- Carries a gauge's pointer and turns it from a toothed sector, six times as fast.
- Datum: front face of the rear plate, with the shaft midway in its end play.
- Bearings: 0.9 mm holes in two 1.5 mm plates, inner faces 4.8 mm apart. End play 0.15 mm.
- Sector: 54 teeth, module 0.3, profile shift -0.3, centre 9.45 mm away, lying between 3.3 and 3.8 mm.
- Hairspring: strip 0.15 mm wide, with its first half turn 1.5 mm inside diameter, between 1.6 and 1.75 mm. It needs a shoulder in front.
- Pointer hub: 1:20 tapered bore, 0.84 mm at 6.85 mm narrowing to 0.75 mm at 8.7 mm, pushed on with 25 N and removable.
- Dry running.

Six to one against 54 teeth means 9 teeth. So small a pinion would be badly undercut, so I shift its profile by +0.3, which matches the sector and keeps the 9.45 mm centres.

The pinion is cut on the shaft itself, because at 3.48 mm across there is little room for a separate gear and its fixing. I turn the blank from 304, hob the teeth, then grind pivots and taper. The tooth roots are 2.13 mm across and the shaft beside them 1.8 mm, so the hob runs out freely. Teeth 1.4 mm long cover the sector throughout the end play.

Behind them a 1.5 mm seat takes the hairspring, against the 1.8 mm shoulder. The pivots are 0.87 mm. With the shaft midway in its end play, the front one runs right through its plate before the 1:20 taper starts, so nearly all of the bearing stays cylindrical.

The part in build123d (millimetres):

```python
"""Pinion shaft. z = 0 is its rear shoulder, 0.075 mm in front of the rear plate's front face; +z points to the pointer."""

from math import acos, cos, degrees, pi, radians, sin, tan
from build123d import *

LEAD = 0.1
BODY_T = 2.8
FOIL_T = 0.08
BACKING_T = 5.1
MODULE = 0.3
PINION_TEETH = 9
SHIFT = 0.3
BACKLASH = 0.03
SHAFT_D, COLLET_D, PINION_FROM, PINION_TO = 1.8, 1.5, 2.7, 4.1
PLATE_T = 1.5
PIVOT_D = 0.9
PIVOT_PLAY = 0.03
PIVOT_L = 1.3
END_SHAKE = 0.15
PILLAR_L = 4.8
SHAFT_L = PILLAR_L - END_SHAKE
STRIP_W = 0.15
SPRING_H = 1.6
COLLET_L = SPRING_H + STRIP_W - END_SHAKE / 2
DIAL_T = 0.8
POINTER_T = 0.3
POINTER_GAP = 0.8
HUB_T = 0.5
HUB_BORE = 0.75
TAPER, DRIVE = 1 / 20, 0.01  # the hub's seat; how far a push of 25 N drives the hub up it
Z_FOIL = BODY_T + FOIL_T
Z_REAR = Z_FOIL + BACKING_T
Z_PILLAR = Z_REAR + PLATE_T
Z_SHAFT = Z_PILLAR + END_SHAKE / 2
Z_FRONT = Z_PILLAR + PILLAR_L
Z_DIAL = Z_FRONT + PLATE_T
Z_HUB = Z_DIAL + DIAL_T + POINTER_GAP + POINTER_T
SHAFT_END = Z_HUB - Z_SHAFT
TIP_D = HUB_BORE + TAPER * (HUB_T + DRIVE)
TAPER_FROM = SHAFT_END - (PIVOT_D - PIVOT_PLAY - TIP_D) / TAPER


def polar(r, angle):
    return r * cos(radians(angle)), r * sin(radians(angle))


def barrel(d, z0, z1, mode=Mode.ADD):
    """A cylinder on the axis of the piece being built."""
    with Locations((0, 0, (z0 + z1) / 2)):
        Cylinder(d / 2, z1 - z0, mode=mode)


def taper(d0, d1, z0, z1, mode=Mode.ADD):
    """A cone on that axis."""
    with Locations((0, 0, (z0 + z1) / 2)):
        Cone(d0 / 2, d1 / 2, z1 - z0, mode=mode)


def rim(piece, d, z):
    """The round edge of diameter d at height z."""
    return [e for e in piece.edges().filter_by(GeomType.CIRCLE) if abs(e.radius - d / 2) + abs(e.arc_center.Z - z) < 1e-4]


def tip_d(teeth, shift):
    return MODULE * (teeth + 2 + 2 * shift)


def gear(teeth, shift):
    """Outline of a 20 degree involute gear, a tooth on +x."""
    alpha, tip = radians(20), tip_d(teeth, shift) / 2
    base, root = MODULE * teeth / 2 * cos(alpha), tip - 2.25 * MODULE
    half = (pi / 2 + 2 * shift * tan(alpha) - BACKLASH / MODULE) / teeth + tan(alpha) - alpha
    radii = [tip - (tip - max(base, root)) * f for f in (1, 0.8, 0.5, 0)]
    flank = [(r, degrees(half - tan(a) + a)) for r in radii for a in [acos(min(1, base / r))]]
    with BuildSketch() as tooth:
        with BuildLine():
            left, right = Spline([polar(r, a) for r, a in flank]), Spline([polar(r, -a) for r, a in flank])
            ThreePointArc(left @ 1, (tip, 0), right @ 1)
            Polyline(left @ 0, (0, 0), right @ 0)
        make_face()
    with BuildSketch() as wheel:
        Circle(root)
        with PolarLocations(0, teeth):
            add(tooth.sketch)
    return wheel.sketch


pivot = PIVOT_D - PIVOT_PLAY
with BuildPart() as shaft:
    with BuildSketch(Plane.XY.offset(PINION_FROM)):
        add(gear(PINION_TEETH, SHIFT))
    extrude(amount=PINION_TO - PINION_FROM)
    barrel(SHAFT_D, COLLET_L, SHAFT_L)
    barrel(COLLET_D, 0, COLLET_L)  # the hairspring's first half turn lies round it, against the shoulder
    barrel(pivot, -PIVOT_L, TAPER_FROM)
    chamfer(rim(shaft, pivot, -PIVOT_L), LEAD)
    taper(pivot, TIP_D, TAPER_FROM, SHAFT_END)

result = shaft.part
```
